Cover the plugs on the inner side of the robot's left knee, and hold two leads that would otherwise whip about when it runs.

Origin on the knee axis; x points away from the other leg, y backward, z up. The thigh's web has its face at x = -20, with M3 threads at y = -33, z = 65 and 77. The knee drive is a drum of 59 mm radius about the x axis with its back at x = -31. The plugs stand in a notch at its top, 46 mm wide, open from radius 47 outward; close that as well.

Both leads are 6.4 mm, sleeved. One arrives from behind at x = -34, z = 78; the other leaves downward at x = -49, y = 0. They are already plugged in when the cover goes on. At full bend the calf comes up to a line from y = 10, z = 46 to y = 30, z = 70. In front of y = 24 only its inner cheek comes so close, and that stays beyond x = -32, toward the other leg. Stay outside x = -65 so the knees can pass. 100 a year.

A small, odd-shaped box, 100 a year, is a job for powder printing in PA12, dyed black.

The box reaches from the web to x = -56 and up to z = 90, mostly with 2 mm walls. Because the leads are already connected, they cannot be threaded through holes. Each gets a 6.4 mm seat with a 4.6 mm slot open toward the web, so they snap in as the cover is pushed on sideways. The rear wall is 5 mm thick to give the incoming lead a longer seat. The outgoing one runs down a spout 16 mm wide that ends at z = 46.

An apron, 45.4 mm wide, fills the notch in the drum with 0.3 mm at each side. But the outgoing lead has to pass through it as the cover goes on, so the 4.6 mm slot splits the apron from top to bottom and runs on through the floor to the spout. Bare, this slot leaves the notch open over a width of 4.6 mm. So a strip of cloth tape, 15 mm wide and 24 mm long, goes over it from outside once the cover is on: 12 mm on the apron and 12 mm under the floor, with 5 mm to stick on at each side. A flat stick presses it into the corner behind the spout. The tape is 0.3 mm thick and the calf's inner cheek stays 1 mm off the apron, which leaves 0.7 mm. It must be peeled off before the cover comes off, and a new strip put on afterwards. In the spout itself a gap of about 4.6 by 3 mm stays open beside the lead.

Both screws sit on a 3 mm tab at the front, where a key reaches them. The lower rear corner is cut off along the calf's line.

The part in build123d (millimetres):

```python
"""Left knee cap."""

import math
from functools import cache
from build123d import *

KNEE_X = 24
KNEE_WEB_X = -20
KNEE_CAP = ((-20, 59.2), (-43, 59.2), (-43, 46), (-56, 46, 3), (-56, 90, 9), (-20, 90))
KNEE_CAP_Y, KNEE_CAP_SCREWS = (-26, 26), ((-33, 65), (-33, 77))
WALL = 2
SEAM = 0.3
LEG_LEAD_D = 6.4
LEAD_SLOT = 4.6
KNEE_INLET = (-34, 78)
KNEE_OUTLET = (-49, 0)
CLEAR = {2: 2.4, 3: 3.4, 4: 4.5, 5: 5.5, 6: 6.6, 8: 9}
LARGE_BACK = -55
LARGE_NOTCH = 46
LARGE_NOTCH_R = 47


def level(z):
    return Plane.XY.offset(z)


def side(x):
    """The plane across X; sketches on it are (y, z)."""
    return Plane.YZ.offset(x)


def front(y):
    """The plane across Y, looking forward; sketches on it are (x, z)."""
    return Plane.XZ.offset(-y)


def outline(corners, bevel=False):
    """A sketch through corners (u, v) or (u, v, size); size is a radius, or with bevel a chamfer."""
    points, ends = [Vector(*c[:2]) for c in corners], []
    with BuildSketch(mode=Mode.PRIVATE) as sketch:
        with BuildLine():
            for k, (corner, point) in enumerate(zip(corners, points)):
                size = corner[2] if len(corner) > 2 else 0
                back, on = (points[k - 1] - point).normalized(), (points[(k + 1) % len(points)] - point).normalized()
                half = math.radians(back.get_angle(on)) / 2
                reach = size if bevel else size / math.tan(half)
                ends.append((point + back * reach, point + on * reach))
                if size and bevel:
                    Line(*ends[-1])
                elif size:
                    ThreePointArc(ends[-1][0], point + (back + on).normalized() * (size / math.sin(half) - size), ends[-1][1])
            for (_, start), (end, _) in zip(ends, ends[1:] + ends[:1]):
                if (end - start).length > 1e-6:
                    Line(start, end)
        make_face()
    face = sketch.sketch.face()
    return Sketch([face if face.normal_at().Z > 0 else -face])


def window(u0, u1, v0, v1, radius=0):
    return outline([(u0, v0, radius), (u1, v0, radius), (u1, v1, radius), (u0, v1, radius)])


def disc(d, *points):
    with BuildSketch(mode=Mode.PRIVATE) as sketch:
        with Locations(*points or [(0, 0)]):
            Circle(d / 2)
    return sketch.sketch


def holes(plane, points, *steps):
    """Sinks stepped holes (diameter, depth) into the part being built, from the plane inward."""
    for d, depth in steps:
        extrude(plane * disc(d, *points), -depth, mode=Mode.SUBTRACT)


def lead_slot(plane, at, depth):
    """A seat for a leg's lead, open toward +X."""
    holes(plane, [at], (LEG_LEAD_D, depth))
    extrude(plane * window(at[0], 0, at[1] - LEAD_SLOT / 2, at[1] + LEAD_SLOT / 2), -depth, mode=Mode.SUBTRACT)


@cache
def make_left_knee_cap():
    """The black cover over the knee drive's plugs; the lead from the thigh and the one to the shin snap into its slots as it goes on."""
    (y0, y1), flush, notch, half = KNEE_CAP_Y, KNEE_X + LARGE_BACK, LARGE_NOTCH_R + SEAM, LARGE_NOTCH / 2 - SEAM
    with BuildPart() as cap:
        extrude(front(y1) * outline(KNEE_CAP), y1 - y0)
        extrude(front(y1 - 5) * outline([(KNEE_WEB_X, 61), (KNEE_WEB_X, 88), (-54, 88, 7), (-54, 61, 1)]), y1 - y0 - 5 - WALL, mode=Mode.SUBTRACT)
        extrude(front(y1 - 5) * window(flush + WALL, KNEE_WEB_X + 1, 50, 88), y1 - y0 - 5 - WALL, mode=Mode.SUBTRACT)
        for near, far in ((y0, KNEE_OUTLET[1] - 8), (KNEE_OUTLET[1] + 8, y1)):
            extrude(window(-60, -40, near, far), KNEE_CAP[0][1], mode=Mode.SUBTRACT)
        extrude(side(KNEE_WEB_X) * window(y0 - 13, y0 + 1, 60, 89, 0.9), -3)
        extrude(side(KNEE_WEB_X) * outline([(y1 - 16, 46), (y1 + 4, 46), (y1 + 4, 70)]), -40, mode=Mode.SUBTRACT)  # room for the calf
        extrude(side(flush) * window(-half, half, notch, KNEE_CAP[0][1] + WALL, 1.5), KNEE_WEB_X - 3.5 - flush)  # an apron fills the notch in the drive's cover; the slot for the lead to the shin splits it, and is taped over once the cap is on
        extrude(level(notch) * window(flush + WALL, KNEE_WEB_X, WALL - half, half - WALL), 20, mode=Mode.SUBTRACT)
        holes(side(KNEE_WEB_X), KNEE_CAP_SCREWS, (CLEAR[3], 3))
        lead_slot(level(63), KNEE_OUTLET, 20)
        lead_slot(front(y1 - 6), KNEE_INLET, 8)
    return cap.part


result = make_left_knee_cap()
```
